Top cover of the drone's plug-in battery, 6.6 kg in all. Datum: middle of the case's rim, x forward, z up, in mm.

The rim is 100 × 292, with its top at z = 2.5 and screw holes at (±42, ±138). The head carries:
- a power plug at x = −74, behind the case, its ears at y = ±41 with their tops at z = 20
- a circuit board, top face at z = 16, held at (±30, ±70)
- a fuse with ears at (±34, −116), tops at z = 20
- a 12 mm button at (−32, 112)
- a carrying handle with feet at (0, ±95)

The pack drops in vertically. It must lock by itself under the tail cover's edge, at x = −107, 104 wide, between z = 6 and 8, and release by hand. At 3 g upward the lock holds 194 N. Rain falls on it, and cells lie below, so flame-retardant material is needed. 20,000 a year.

The plug sits behind the case, so the head is a box with an overhang 132 mm wide, whose underside at z = 9 clears the tail cover by 1 mm. The overhang also lets the pack in only one way round.

The latch is moulded on as a springy tongue at the overhang's end, 28 mm wide and about 1.8 mm thick, so it needs no extra part. Its hook catches 1.2 mm under the cover's edge. At 194 N, pull and bending in the tongue add to about 35 MPa, which PC-ABS bears for a moment.

The strip of roof that joins the tongue to the overhang's wall would not bear it alone. It is 28 mm wide and 2 mm thick, and the hook pulls 9.2 mm out from the wall: 194 × 9.2 / (28 × 2² / 6) is about 96 MPa, while PC-ABS yields near 55. Without ribs, the lock would give way at about 1.7 g, not 3 g. So three ribs stand on top, 1.6 mm thick and 8 mm high, at y = −12, 0 and 12, from the tongue over this strip and 50 mm on across the roof. With their draft, they raise the strip's section modulus from 18.7 to about 100 mm³: 194 × 9.2 / 100 is about 18 MPa. The pull also bends the tongue inward, so a moulded sample must still show that the hook stays under the edge at 194 N.

The roof is at z = 31 and walls are 2 mm. Bosses hang from it to the height of each ear and of the board, so plug, fuse and board are screwed in from below before the head closes the case.

The handle's screws go into two thicker bosses. Thin webs lead their pull to the side walls. The part is injection moulded, and the parting line steps up under the overhang.

The model, in FreeCAD:

```python
"""Battery head."""

import math
import FreeCAD as App
import Part
from FreeCAD import Vector

Z = Vector(0, 0, 1)
BOTH = (1, -1)


def tan(degrees):
    return math.tan(math.radians(degrees))


WALL = 2
DRAFT = 1
CORE_DRAFT = 2
PILOT = {2.9: 2.3, 4.2: 3.3}
CORNER_X = 208
BOARD_T = 2
BATTERY = Vector(-134, 0, 636)
BATTERY_RIM = (100, 292)
HEAD_H = 31
HEAD_SCREWS = [(x, y) for x in (-42, 42) for y in (-138, 138)]
OVERHANG_X, OVERHANG_W, OVERHANG_Z = -106, 132, 9
HANDLE_SPAN = 190
BMS_Z = 14
BMS_HOLES = [(x, y) for x in (-30, 30) for y in (-70, 70)]
BATTERY_PLUG_X = -CORNER_X - BATTERY.x
BATTERY_PLUG_SCREW = 41
HEAD_RIB = 1.5
BUTTON_AT, LATCH_Z = (-32, 112), 5.4
FUSE_AT = (0, -116, 20)
FUSE_SCREW = 34


def centred(length, width, x=0, y=0):
    """The limits x0, x1, y0, y1 of a rectangle around a point."""
    return x - length / 2, x + length / 2, y - width / 2, y + width / 2


def outline(x0, x1, y0, y1, r, z):
    """A rectangular wire with corners rounded by r."""
    return Part.Wire([
        Part.makeLine(Vector(x0 + r, y0, z), Vector(x1 - r, y0, z)),
        Part.makeCircle(r, Vector(x1 - r, y0 + r, z), Z, 270, 360),
        Part.makeLine(Vector(x1, y0 + r, z), Vector(x1, y1 - r, z)),
        Part.makeCircle(r, Vector(x1 - r, y1 - r, z), Z, 0, 90),
        Part.makeLine(Vector(x1 - r, y1, z), Vector(x0 + r, y1, z)),
        Part.makeCircle(r, Vector(x0 + r, y1 - r, z), Z, 90, 180),
        Part.makeLine(Vector(x0, y1 - r, z), Vector(x0, y0 + r, z)),
        Part.makeCircle(r, Vector(x0 + r, y0 + r, z), Z, 180, 270),
    ])


def pad(limits, start, end, draft, r=0):
    """A rectangular block between two heights; draft narrows it toward the end."""
    x0, x1, y0, y1 = limits
    height = abs(end - start)
    t = height * tan(draft)
    if r:
        return Part.makeLoft([outline(x0, x1, y0, y1, r, start),
                              outline(x0 + t, x1 - t, y0 + t, y1 - t, r - t, end)], True, True)
    l, w = (x1 - x0) / 2, (y1 - y0) / 2
    # a wedge narrows along its y axis, which is turned to the way of the pad
    block = Part.makeWedge(-l, 0, -w, -w + t, -l + t, l, height, w, w - t, l - t)
    block.Placement = App.Placement(Vector((x0 + x1) / 2, (y0 + y1) / 2, start),
                                    App.Rotation(Vector(1, 0, 0), 90 if end > start else -90))
    return block


def post(centre, d, start, end, draft):
    """A round boss, d across at its start."""
    height = abs(end - start)
    way = Z if end > start else Vector(0, 0, -1)
    return Part.makeCone(d / 2, d / 2 - height * tan(draft), height, Vector(*centre, start), way)


def pilot(centre, screw, start, end):
    """A moulded hole for a tapping screw."""
    return post(centre, PILOT[screw], start, end, 0.55)


O = (0, 0)

a, b = BATTERY_RIM[0] / 2, BATTERY_RIM[1] / 2
under = HEAD_H - WALL

rim = pad(centred(*BATTERY_RIM), 2.5, HEAD_H, CORE_DRAFT, 6)
overhang = pad((OVERHANG_X + 8, 0, -OVERHANG_W / 2, OVERHANG_W / 2), OVERHANG_Z, HEAD_H, CORE_DRAFT, 8)
head = rim.fuse(overhang).removeSplitter()
head = head.cut(pad(centred(2 * (a - WALL), 2 * (b - WALL)), 2.5, under, CORE_DRAFT, 4))
head = head.cut(pad((OVERHANG_X + 8 + WALL, 0, WALL - OVERHANG_W / 2, OVERHANG_W / 2 - WALL), 2.5, under, CORE_DRAFT, 6))

added, holes = [], []
x = OVERHANG_X
profile = [(x + 10, HEAD_H), (x + 0.3, HEAD_H), (x - 0.2, LATCH_Z), (x - 2.2, LATCH_Z), (x - 2.2, LATCH_Z - 0.8), (x + 0.4, 0), (x + 1.4, 0), (x + 2.2, under),
           (x + 7.6, under), (x + 7.9, OVERHANG_Z), (x + 9.5, OVERHANG_Z)]  # latch
points = [Vector(px, -14, pz) for px, pz in profile]
added.append(Part.Face(Part.makePolygon(points + points[:1])).extrude(Vector(0, 28, 0)))
for y in (-12, 0, 12):  # ribs that lead the latch's pull over the strip behind its tongue and into the roof
    added.append(pad((x + 0.5, x + 58, y - 0.8, y + 0.8), HEAD_H, HEAD_H + 8, DRAFT))

bosses = [(c, 2.5) for c in HEAD_SCREWS] + [(c, BMS_Z + BOARD_T) for c in BMS_HOLES]
for side in BOTH:
    bosses += [((BATTERY_PLUG_X, BATTERY_PLUG_SCREW * side), 20), ((FUSE_SCREW * side, FUSE_AT[1]), FUSE_AT[2])]
for centre, low in bosses:
    added.append(post(centre, 5.6, low, under, -0.5))
    holes.append(pilot(centre, 2.9, low, min(low + 12, under)))
for side in BOTH:
    added.append(post((0, HANDLE_SPAN / 2 * side), 8.4, under, under - 13, DRAFT))
    added.append(pad(centred(2 * a - 4, 1.6, 0, HANDLE_SPAN / 2 * side), under, under - 12, 0.6))  # leads the handle's pull to the walls
    holes.append(pilot((0, HANDLE_SPAN / 2 * side), 4.2, HEAD_H, under - 13))
    for k in range(24):  # ribs along the closed roof
        added.append(pad(centred(24, 1.6, 31, 4.5 * (k + 0.5) * side), HEAD_H, HEAD_H + HEAD_RIB, 3))
added.append(post(O, 8, HEAD_H, HEAD_H + HEAD_RIB, 3))  # land for the gate
holes.append(Part.makeCylinder(12.2 / 2, WALL, Vector(*BUTTON_AT, under)))

head = head.multiFuse(added).removeSplitter()
result = head.cut(holes).removeSplitter()
Part.show(result)
```
